This shaft joins a steering servo to a stern plane and carries the plane's bending. Distances run outboard from the servo's mounting face.

- Servo shaft: 40 mm, ends at 80.
- Coupling sleeve: bore 40, from 35 to 125, with a keyway for a 12 x 8 x 40 parallel key.
- Two plain bushes, bored 40.25 before pressing in: 126 to 167 and 213 to 254.
- Plane's hub: a 40 mm socket from 315 to 370, locked by a 12 mm cross pin at 340. The pin lies fore and aft when the plane is level.

The plane lifts with up to 1.19 kN, up or down, at 803. The servo turns it 25° each way with up to 250 Nm. Everything stands in sea water, and the plane must come off by hand. Four are needed yearly.

Bending decides this shaft. At the outer bush's edge the moment is 1.19 kN x (803 - 254) mm = 653 Nm, which gives 104 MPa in a 40 mm round. Stainless 316 yields at about 205 MPa and stands sea water, so it can run bare in the bushes.

It is turned from bar to 39.93, a sliding fit in sleeve and socket, and is 288 long. That leaves 1 mm to the servo's shaft and 1 mm at the floor of the hub's socket. A shaft 289 long has nothing at that floor: with a shaft or socket 0.1 mm out, the end can touch before the pin holes line up, and the pin won't go in. Both ends have 1 mm chamfers for entry.

The key seat is 12 wide and 5 deep, from 2 to 42 mm from the inner end, where the sleeve covers it. At 250 Nm the key's side carries 14.3 kN on 28 x 5 mm, or 102 MPa. In the sleeve only 3 mm of the key's height bears: 12.5 kN, taken at the shaft's surface, on 28 x 3 mm is 149 MPa, still under the 205 at which 316 yields.

The 12 mm pin hole is 259 mm from the inner end, a quarter turn from the key seat. With the plane level it lies along the neutral axis of bending, where it costs least strength.

CAD program (FreeCAD, mm):

```python
"""Stern stock: z runs outboard from its inner end, which lies 81 mm from the servo's mounting face; x points down when the plane is level."""

import FreeCAD as App
import Part
from FreeCAD import Vector

STERN_ROOT = 640
STOCK_D = 40
KEY_W = 12
KEY_L = 40
KEY_SINK = 5
KEY_SET_BACK = 22
HUB_L = 75
SOCKET_L = 55
RING_PIN_AT = 25
SERVO_X = 250
STUB_L = 80
STOCK_PLAY = 0.07
SOCKET_GAP = 1  # from the outer end to the floor of the hub's socket, so that the pin holes can line up
AFT = Vector(0, 1, 0)
STARBOARD = Vector(-1, 0, 0)


def turned(d, length, edge=0.5):
    """A body of revolution about z; its square outer edges get a lead-in chamfer."""
    body = Part.makeCylinder(d / 2, length)
    return body.makeChamfer(edge, [e for e in body.Edges if isinstance(e.Curve, Part.Circle)])


def keyway(d, z, width, length, sink):
    """A round-ended key seat on the -x side of a shaft."""
    x = sink - d / 2
    r = width / 2
    low, high = z - length / 2, z + length / 2
    a, b = Vector(x, -r, low + r), Vector(x, -r, high - r)
    c, d = Vector(x, r, high - r), Vector(x, r, low + r)
    seat = Part.Wire([
        Part.LineSegment(a, b).toShape(),
        Part.Arc(b, Vector(x, 0, high), c).toShape(),
        Part.LineSegment(c, d).toShape(),
        Part.Arc(d, Vector(x, 0, low), a).toShape(),
    ])
    return Part.Face(seat).extrude(STARBOARD * (sink + 1))


STOCK_AT = STUB_L + 1  # from the servo's face to the keyed end of a plane's stock
length = STERN_ROOT - HUB_L + SOCKET_L - SOCKET_GAP - SERVO_X - STOCK_AT
pin_way = AFT

part = turned(STOCK_D - STOCK_PLAY, length, edge=1)
part = part.cut(keyway(STOCK_D, KEY_SET_BACK, KEY_W, KEY_L, KEY_SINK))
pin_at = Vector(0, 0, length + SOCKET_GAP - SOCKET_L + RING_PIN_AT)
part = part.cut(Part.makeCylinder(12 / 2, 2 * STOCK_D, pin_at - pin_way * STOCK_D, pin_way))

result = part
Part.show(result)
```
